Each finger of a robot gripper is guided by a link between two parallel pivots, 57.1 mm apart. At the first it straddles a palm 29 mm wide and turns on two shoulder screws with 4 mm shanks, 6 mm heads and 3 mm long bushes of 5.5 mm outside diameter; at the second it straddles a finger 13 mm wide and holds a 4 mm pin, 40 mm long, on which the finger turns. It pulls or pushes with up to 1,050 N, or twice that if the other finger carries nothing, and a gripped part may press on it midway with 220 N. The opposite finger's link leaves 7 mm beside the line of pivots, and 9 mm is free on the other side. Along the link, the palm with its cover reaches up to 25.2 mm from its pivot toward the finger. With the fingers closed, the finger's slanting root reaches 8.1 mm from its own pivot toward the palm, measured 5.5 mm beside the line of pivots. Dust and splashes reach it; 8,000 are needed a year.

The two forks have different widths, so I mill the link from one 39 mm wide piece of 6061-T6. Separate side plates would have to be kept parallel by spacers.

The palm slot is 29.3 mm and the finger slot 13.4 mm, giving 0.15 and 0.2 mm a side. The finger slot ends 45.5 mm from the palm's pivot, so its 3.2 mm corners begin 8.4 mm from the pin, beyond the 8.1 mm that the closed finger reaches. In a slot 1.5 mm shallower they would leave only 12.95 mm there, and the finger's edges would rub. Between the two slots a solid bridge, 17.5 mm long, ties the cheeks together and takes the push of a part. The profile is a plain round-ended bar, 11 mm deep, which stays 5.5 mm from the pivot line and so clears both neighbours.

The palm cheeks are 4.85 mm thick. Counterbores 1.85 mm deep almost sink the screw heads and leave exactly the bush length. Half of 2,100 N on the roughly 24 mm² beside a bush is 44 MPa. At the other end the pin is pressed into 12.8 mm of metal on each side. Outer edges are bevelled 0.8 mm, and each side has two blind holes, 3 mm wide and 4 mm deep.

The model, in CadQuery:

```python
"""Inner link."""

import math
import cadquery as cq


def tan(a):
    return math.tan(math.radians(a))


PIN_PRESS = 0.02
PALM_T = 29
PALM_SLOT = 13.4
LINK_BEVEL = 0.8
REACH = math.hypot(37.6, 43)
PIVOT = 4
INNER_W = 39
EYE_R = 5.5
PIVOT_HEAD = (6, 2)
HEAD_PLAY = 0.1
BUSH_D = 5.5
BUSH_L = 3
INNER_HEAD = PALM_T / 2 + 0.15 + BUSH_L + HEAD_PLAY
BRIDGE, DIMPLES = (28, 45.5), [(32, 0), (40, 0)]  # along the inner link; the closed finger stays clear of its slot's round corners


def drilled(body, points, z, d, depth):
    """Blind holes that end in a 140 degree point, in both sides of the link."""
    tool = (
        cq.Workplane("XZ")
        .polyline([(0, 0), (d / 2, 0), (d / 2, -depth), (0, -depth - d / 2 * tan(20))])
        .close()
        .revolve(360, (0, 0, 0), (0, 1, 0))
    )
    for x, y in points:
        hole = tool.translate((x, y, z))
        body = body.cut(hole).cut(hole.mirror("XY"))
    return body


def head_seats(body, width, head):
    """Counterbores for the two screws of a pivot."""
    seat = (
        cq.Workplane("XY", origin=(0, 0, head - HEAD_PLAY))
        .circle((PIVOT_HEAD[0] + 0.5) / 2)
        .extrude(width / 2 - head + HEAD_PLAY)
    )
    return body.cut(seat).cut(seat.mirror("XY"))


def inner_link_forks():
    """Seen along y: the fork round the palm, and the fork round the finger."""
    palm = cq.Workplane("XY").box(50, 2 * EYE_R, PALM_T + 0.3).edges("|Y").fillet(3.2)
    finger = cq.Workplane("XY").box(30, 2 * EYE_R, PALM_SLOT).edges("|Y").fillet(3.2)
    return palm.translate((BRIDGE[0] - 25, 0, 0)), finger.translate((BRIDGE[1] + 15, 0, 0))


link = (
    cq.Workplane("XY")
    .pushPoints([(REACH / 2, 0)])
    .slot2D(REACH + 2 * EYE_R, 2 * EYE_R)
    .extrude(INNER_W / 2, both=True)
    .faces("|Z")
    .edges()
    .chamfer(LINK_BEVEL)
)
for fork in inner_link_forks():
    link = link.cut(fork)

for x, d in ((REACH, PIVOT - PIN_PRESS), (0, BUSH_D)):
    link = link.cut(cq.Workplane("XY", origin=(x, 0, 0)).circle(d / 2).extrude(INNER_W, both=True))

link = head_seats(link, INNER_W, INNER_HEAD)
link = drilled(link, DIMPLES, INNER_W / 2, 3, 4)

result = link
```
